An electric reach truck's battery rolls out forward for care. Design the plate it stands on. Datum: the bulkhead's front face, which the plate's rear edge meets when home, and the truck's centreline.

- The battery is a welded steel tray 800 mm high, 271 mm deep and 1,201 mm long, about 700 kg full. It stands 2 mm ahead of the bulkhead.
- A bar 20 mm deep is welded on in front of the tray, and 10 mm thick stops outside its ends with 1.5 mm of play.
- Four roller lugs are welded to the plate's front and rear edges. The rollers' mid-planes are 598 mm either side of centre.
- Two sprung pins, 6 mm in diameter, enter the front edge by 5.5 mm, 470 mm either side of centre and 7.5 mm below the top face.
- The body sides are 1,238 mm apart.
- Acid and water will be spilled.
- One per truck, 200 a year.

The depth adds up from the neighbours: 2 + 271 + 20 = 293 mm. The length does too: the tray, its play and two stops make 1,224 mm, which leaves 7 mm to each body side.

I use 15 mm S355 plate, cut by laser. That thickness gives the roller lugs an edge to weld to and puts the locking pins at its middle. The pins' holes are 6.8 mm in diameter and 8 mm deep, drilled once the front bar is on, so that welding doesn't shift them.

Three openings, 153 x 220 mm with 30 mm corners, let acid and water fall through. They leave rims of 80 mm in front and 60 mm behind. If the tray lent no stiffness, 6.9 kN spread over the 1,196 mm between rollers would give 1.03 kN·m. Over 5,250 mm³ that is 196 MPa, within S355's yield. The tray's 800 mm walls in fact keep the plate straight.

The part in FreeCAD (millimetres):

```python
"""Battery bed. x = 0 lies 1,056 mm ahead of the bulkhead's front face, and -x is forward; y = 0 is the truck's centreline and z = 0 the plate's top face."""

import FreeCAD as App
import Part
from FreeCAD import Vector

FORE = Vector(-1, 0, 0)
SIDES = (-1, 1)  # the near copy comes first
LEG_Z = 275
BED_X = 783
BED_T = 15
BED_GAP = 5
BULKHEAD_X = 1056
BED_Z = LEG_Z + BED_GAP + BED_T
BAR_T = 20
BED_FRONT = BED_X - BAR_T
BED_HALF = 612
LATCH_Y = 470
LATCH_Z = 312
PLUNGER_R = 24.5
PLUNGER_HOLE = 6.8
PLUNGER_STROKE = 6


def toward(at, way):
    """A place whose z points the given way."""
    return App.Placement(at, App.Rotation(Vector(0, 0, 1), way))


def blind(d, places, depth):
    """Holes along -z of each place, which end in the drill's point."""
    profile = Part.makePolygon([
        Vector(0, 0, 1),
        Vector(d / 2, 0, 1),
        Vector(d / 2, 0, -depth),
        Vector(0, 0, -depth - 0.3 * d),
        Vector(0, 0, 1),
    ])
    tool = Part.Face(profile).revolve(Vector(0, 0, 0), Vector(0, 0, 1), 360)
    return [tool.transformed(place.toMatrix()) for place in places]


BED_LOCKS = [toward(Vector(BED_FRONT, s * LATCH_Y, LATCH_Z - PLUNGER_R - BED_Z), FORE) for s in SIDES]  # places of the sprung pins' holes
LOCK_DEEP = PLUNGER_STROKE + 2

bed = Part.makeBox(BULKHEAD_X - BED_FRONT, 2 * BED_HALF, BED_T, Vector(BED_FRONT, -BED_HALF, -BED_T))

cuts = []
for y in (-280, 0, 280):  # drains
    drain = Part.makeBox(BULKHEAD_X - BED_X - 120, 220, BED_T + 2, Vector(BED_X + 60, y - 110, -BED_T - 1))
    corners = [e for e in drain.Edges if e.BoundBox.ZLength > BED_T]
    cuts.append(drain.makeFillet(30, corners))
cuts += blind(PLUNGER_HOLE, BED_LOCKS, LOCK_DEEP)

result = bed.cut(cuts)
Part.show(result)
```
